A toy robot's right forearm is a dart launcher. This lower half shell holds its barrel and half of the elbow. Lengths run back from the muzzle, along the barrel's axis on the joint plane.

- Barrel: 36 mm across in front, a collar 39.6 across from 12.4 to 19, then 30.4 across to 50. Two side lugs at 17.4 to 19, 48 over their ends and 12.6 high, must stop it turning. Loading a dart pushes it back with 5 N.
- Elbow at 66: a knuckle 21 across and 25 wide, 8 mm pins, and rubber rings (8 bore, 1.5 cord) at 17.2 each side, to be squeezed. The arm's neck is 24.4 wide and 20.4 thick. This half stops it 9° back.
- Upper half: posts 5.2 across, 21.3 either side, at 24.8 and 54, reach 1 mm into this half. Screws 2.6 x 8 with 4.9 mm heads go into their 2.1 mm holes.
- A band 3.9 wide and 1.2 thick lies round the shell at 28.5 to 32.5.

100,000 a year; toy drop tests apply.

The barrel comes as a finished unit, so the shell only has to trap it. Two cross walls, ending at 12 and starting at 19.4, stand 0.4 mm clear of the collar on the joint plane; at the bottom 0.2 mm is left in front and, by the draft, 0.15 mm behind. Both are bored 36.3 mm. The rear one takes the push of loading. The nose slopes inside, and the plain slope would clear the collar's front edge by only 0.05 mm, which moulding tolerance can use up. So it is bored 40.4 mm across from 12.2 back, as wide as the room behind it; that gives the edge 0.4 mm all round and leaves 1.4 mm of wall at the slope. The upper half has the same slope, and its designer is asked for the same bore. Hollow ribs along the shell's sides receive the lugs.

At the elbow, inner ribs bored 8.24 mm carry the pins. Outer ones bored 10.4 mm squeeze the rings by 0.3 mm, so the aim stays where it is set. The rear wall is notched 27 wide and only 13 deep, and its edge stops the arm's backward swing.

Four screw wells open underneath, and webs tie their bosses to the walls. A groove round the shell sinks the band. Louvres and small side pads are moulded on.

It is ABS with 1.8 mm walls, injection moulded, and all of this draws in one direction.

The model, in CadQuery:

```python
"""Launcher bottom."""

import math
import cadquery as cq

WALL = 1.8
DRAFT, BOSS_DRAFT, SHUT_DRAFT = 1, 0.75, 3  # the last for edges beside which the mould's halves shut on each other
COVE, ROOT = WALL / 2, WALL / 3  # inside radii between two walls, and at the root of a rib or boss
UNDER = 2  # a skin begins this far behind its parting plane
CLEAR = 2.8
POST, WELL, BOSS, FLOOR, SPIGOT = 5.2, 5.4, 7.6, 2, 1  # a post's tip enters the boss of the other half
TRIM, CEMENT = 1.2, 0.15  # thickness of bands and inserts, and the gap under them
KNUCKLE_W = 12.5
ELBOW_PIN = 8
ELBOW_RING_X = 17.2
LAUNCHER_ELBOW = 66
LAUNCHER_CORE = [(0, 8.7), (19, 9), (22, 12), (22, 78), (19, 82), (0, 82.3)]
LAUNCHER_SIDES = [(0, 12), (23, 12), (27, 16), (27, 74), (24, 77), (0, 77)]
STRAP, STRAP_AT = [(27.3, 0), (27, 7), (25, 9.4), (20.2, 10), (11.3, 19.5), (10.8, 23.7), (8.5, 26.2)], (28.5, 32.5)
INSERTS = {"long": (9.5, 20, 51, 26)}  # width, length, middle, height
LAUNCHER_SCREWS = [(side * 21.3, s, 1) for side in (-1, 1) for s in (24.8, 54)]
MUZZLE_D = 36
BLOCK_R = 19.8  # the barrel's collar
LATCH_AT = 14
PLUNGER_AT = 19


def both(half):
    """An outline that is symmetric about x = 0, from its right half."""
    right = [p for p in half if p[0] or len(p) > 2 or all(q[1] != p[1] for q in half if q is not p)]
    return [*right, *((-p[0], *p[1:]) for p in reversed(right) if p[0])]


def oblong(x0, x1, y0, y1, r=0):
    return [(x0, y0, r), (x1, y0, r), (x1, y1, r), (x0, y1, r)]


def around(at, wide, high, r=0):
    return oblong(at[0] - wide / 2, at[0] + wide / 2, at[1] - high / 2, at[1] + high / 2, r)


def outline(corners, inset=0, z=0, on_axis=False):
    """The closed wire through the corners, moved inward by inset. on_axis: a side along x = 0 stays there."""
    points, count = [cq.Vector(c[0], c[1], z) for c in corners], len(corners)
    turn = math.copysign(1, sum(points[k - 1].cross(points[k]).z for k in range(count)))
    ways = [(points[(k + 1) % count] - points[k]).normalized() for k in range(count)]
    moves = [0 if on_axis and corners[k][0] == corners[(k + 1) % count][0] == 0 else inset * turn for k in range(count)]
    ends = []
    for k, corner in enumerate(corners):
        a, b = ways[k - 1], ways[k]
        sine = a.cross(b).z
        point = points[k] + (b * moves[k - 1] - a * moves[k]) * (1 / sine)
        if len(corner) > 2 and corner[2]:
            r, half = max(corner[2] - inset * math.copysign(1, sine * turn), 0.3), a.getAngle(b) / 2
            ends.append((point - a * (r * math.tan(half)), point + (b - a).normalized() * (r * (1 / math.cos(half) - 1)), point + b * (r * math.tan(half))))
        else:
            ends.append((point,))
    edges = []
    for k, end in enumerate(ends):
        if len(end) > 1:
            edges.append(cq.Edge.makeThreePointArc(*end))
        edges.append(cq.Edge.makeLine(end[-1], ends[(k + 1) % count][0]))
    return cq.Wire.assembleEdges(edges)


def drawn(plane, corners, inset=0, on_axis=False):
    """A workplane with an outline ready to be extruded or revolved."""
    wire = outline(corners, inset, on_axis=on_axis).moved(plane.location)
    return cq.Workplane(plane).add(wire).toPending()


def pad(corners, *levels):
    """A ruled loft through one outline at several (height, inset)."""
    return cq.Solid.makeLoft([outline(corners, inset, z) for z, inset in levels], True)


def prism(corners, top, inset=0, edge=0, base=-UNDER, draft=DRAFT, size_at=0):
    """A drafted extrusion with its top edge chamfered. The outline has its size at the height size_at."""
    lean = lambda z: inset + (z - size_at) * math.tan(math.radians(draft))
    top, edge = top - inset, max(edge - 0.6 * inset, 0.3) * bool(edge)
    return pad(corners, (base, lean(base)), *[(top - edge, lean(top - edge))] * bool(edge), (top, lean(top) + edge))


def rib(corners, base, top=80):
    """A rib that hangs from a shell down to base, where it has its size."""
    return prism(corners, top, base=base, draft=-BOSS_DRAFT, size_at=base)


def notch(corners, top):
    """An opening in a shell's rim. Its edges lean, and the mould's halves shut beside them."""
    return prism(corners, top, draft=SHUT_DRAFT, size_at=top * (1 - DRAFT / SHUT_DRAFT))


def turned(corners, at=(0, 0, 0), way=(0, 0, 1), inset=0):
    """An outline of (radius, length) revolved about the line through at along way."""
    way = cq.Vector(way).normalized()
    out = cq.Vector(1, 0, 0) if abs(way.z) > 0.99 else (way * way.z - cq.Vector(0, 0, 1)).normalized()
    plane = cq.Plane(origin=at, xDir=out, normal=out.cross(way))
    return drawn(plane, corners, inset, on_axis=True).revolve(360, (0, 0, 0), (0, 1, 0), clean=False).val()


def rod(at, way, d, start, end):
    return turned([(0, start), (d / 2, start), (d / 2, end), (0, end)], at, way)


def along_y(corners, inset=0, start=-400, end=400):
    """An outline of (x, z) drawn through along y."""
    return drawn(cq.Plane.named("XZ", (0, start, 0)), corners, inset).extrude(start - end).val()


def boss(x, y, level):
    start = level - SPIGOT
    grown = (80 - start) * math.tan(math.radians(BOSS_DRAFT))
    return cq.Solid.makeCone(BOSS / 2, BOSS / 2 + grown, 80 - start, cq.Vector(x, y, start))


def well(x, y, level):
    """The screw's well, its hole through the floor, and the socket for the other half's post."""
    grown = (90 - level) * math.tan(math.radians(BOSS_DRAFT))
    return turned([(0, -SPIGOT - 0.5), (POST / 2 + 0.15, -SPIGOT - 0.5), (POST / 2 + 0.05, 0), (CLEAR / 2, 0), (CLEAR / 2, FLOOR), (WELL / 2, FLOOR), (WELL / 2 + grown, 90 - level), (0, 90 - level)], (x, y, level))


def web(at, toward, wide=4.6, base=0):
    """Ties a screw boss to the wall beside it; toward is the step from the boss into that wall."""
    (x, y), (u, v) = at[:2], toward
    return rib(around((x + u / 2, y + v / 2), abs(u) or wide, abs(v) or wide), base)


def is_outside_corner(solid, edge):
    """Whether two faces of the solid meet at the edge in a sharp outside corner."""
    pair = edge.ancestors(solid, "Face").Faces()
    if len(pair) != 2 or edge.Length() <= 0.001:
        return False
    at = edge.positionAt(0.5)
    a, b = (side.normalAt(at) for side in pair)
    return a.getAngle(b) > math.radians(40) and not solid.isInside(at + (a - b) * 0.01)


def rooted(room, walls, where):
    """A shell's room less its inner walls, whose roots are rounded at the places that where accepts."""
    left = room.cut(*walls)
    roots = []
    for edge in left.Edges():
        at = edge.positionAt(0.5)
        if at.z > 0.1 - UNDER and where(at) and is_outside_corner(left, edge):
            if any(wall.distance(cq.Vertex.makeVertex(at.x, at.y, at.z)) < 0.001 for wall in walls):
                roots.append(edge)
    return left.fillet(ROOT, roots)


def elbow_ribs(y):
    return [rib(oblong(side * x, side * (x + 1.5), y - 8, y + 8), 0) for side in (-1, 1) for x in (KNUCKLE_W + 0.4, ELBOW_RING_X - 0.75)]


def elbow_bores(y):
    """A plain bearing, and a seat that squeezes the friction ring by a fifth."""
    steps = [(0, KNUCKLE_W - 1), (ELBOW_PIN / 2 + 0.12, KNUCKLE_W - 1), (ELBOW_PIN / 2 + 0.12, ELBOW_RING_X - 1.4), (ELBOW_PIN / 2 + 1.2, ELBOW_RING_X - 1.35), (ELBOW_PIN / 2 + 1.2, ELBOW_RING_X + 1.4), (0, ELBOW_RING_X + 1.5)]
    return [turned(steps, (0, y, 0), (side, 0, 0)) for side in (-1, 1)]


def strap_outline():
    quarter = [*((x, -z) for x, z in reversed(STRAP[1:])), *STRAP]
    return both(quarter)


def launcher_skin(inset):
    knob = [(0, -31), (5.5, -30.7, 1), (7.5, -26), (7.5, 26), (5.5, 30.7, 1), (0, 31)]
    skin = turned(LAUNCHER_CORE, way=(0, 1, 0), inset=inset)
    skin = skin.fuse(
        prism(both(LAUNCHER_SIDES), 9.3, inset, 2),
        prism(oblong(-11.3, 11.3, 12, 72), INSERTS["long"][3], inset, 2.5),
        turned(knob, (0, LAUNCHER_ELBOW, 0), (1, 0, 0), inset),
    ).clean()
    skin = skin.fuse(
        prism(oblong(-18.6, 18.6, 52, 72), 20.5, inset, 3),
        prism(oblong(-17.6, 17.6, 37, 60), 17.5, inset, 2.5),
    ).clean()
    skin = skin.fuse(prism(oblong(-18, 18, 63, 82.6, (WALL + COVE) * (inset == WALL)), 27.5, inset, 4)).clean()
    band = prism(oblong(-40, 40, *STRAP_AT), 40, -inset, draft=-BOSS_DRAFT, base=-30)
    return skin.cut(band.cut(along_y(strap_outline(), inset + TRIM + CEMENT)).clean()).clean()


def barrel_ribs():
    return [rib(oblong(-26, 26, y0, y1), 0) for y0, y1 in ((10.4, LATCH_AT - 2), (PLUNGER_AT + 0.4, PLUNGER_AT + 1.7))]


def launcher_openings():
    return [rod((0, 0, 0), (0, 1, 0), MUZZLE_D + 0.3, 5, PLUNGER_AT + 3),
            rod((0, 0, 0), (0, 1, 0), 2 * BLOCK_R + 0.8, LATCH_AT - 1.8, LATCH_AT - 1),  # keeps the nose's slope off the collar's front edge
            notch(oblong(-KNUCKLE_W - 1, KNUCKLE_W + 1, 78, 90), 13), *elbow_bores(LAUNCHER_ELBOW),
            *(rod((0, LAUNCHER_ELBOW, 0), (side, 0, 0), 3, 27, 33) for side in (-1, 1))]


def launcher_raised():
    """Louvres on each side of the nose, and a pad on each side rib."""
    core = turned(LAUNCHER_CORE, way=(0, 1, 0), inset=-0.9)
    pads = [prism(oblong(side * 26, side * 28, 17, 26, 0.9), 5, edge=0.5) for side in (-1, 1)]
    return [*pads, *(core.intersect(prism(oblong(side * 12.5, side * 19, y, y + 1.5), 30, base=5, size_at=15)).clean() for side in (-1, 1) for y in (13.5, 16.5, 19.5, 22.5, 25.5))]


webs = [*(web(at, (math.copysign(6, at[0]), 0)) for at in LAUNCHER_SCREWS), *(web(at, (0, -4.6)) for at in LAUNCHER_SCREWS[::2])]
bearings, ring_seats = (elbow_ribs(LAUNCHER_ELBOW)[k::2] for k in (0, 1))

# The room inside the shell, less its inner walls, ribs and screw bosses
room = rooted(launcher_skin(WALL), [*barrel_ribs(), *bearings], lambda at: at.y < STRAP_AT[0] or abs(at.x) < KNUCKLE_W + 0.4)
room = room.cut(*webs, *ring_seats, *(boss(*s) for s in LAUNCHER_SCREWS))

# The half shell above the parting plane
below = cq.Workplane("XY", origin=(0, 0, -100)).box(400, 400, 100, centered=(True, True, False))
half = cq.Workplane(obj=launcher_skin(0).fuse(*launcher_raised()).clean()).cut(below).cut(room)
for hollow in (*launcher_openings(), *(well(*s) for s in LAUNCHER_SCREWS)):
    half = half.cut(hollow)

result = half.mirror("XY")
```
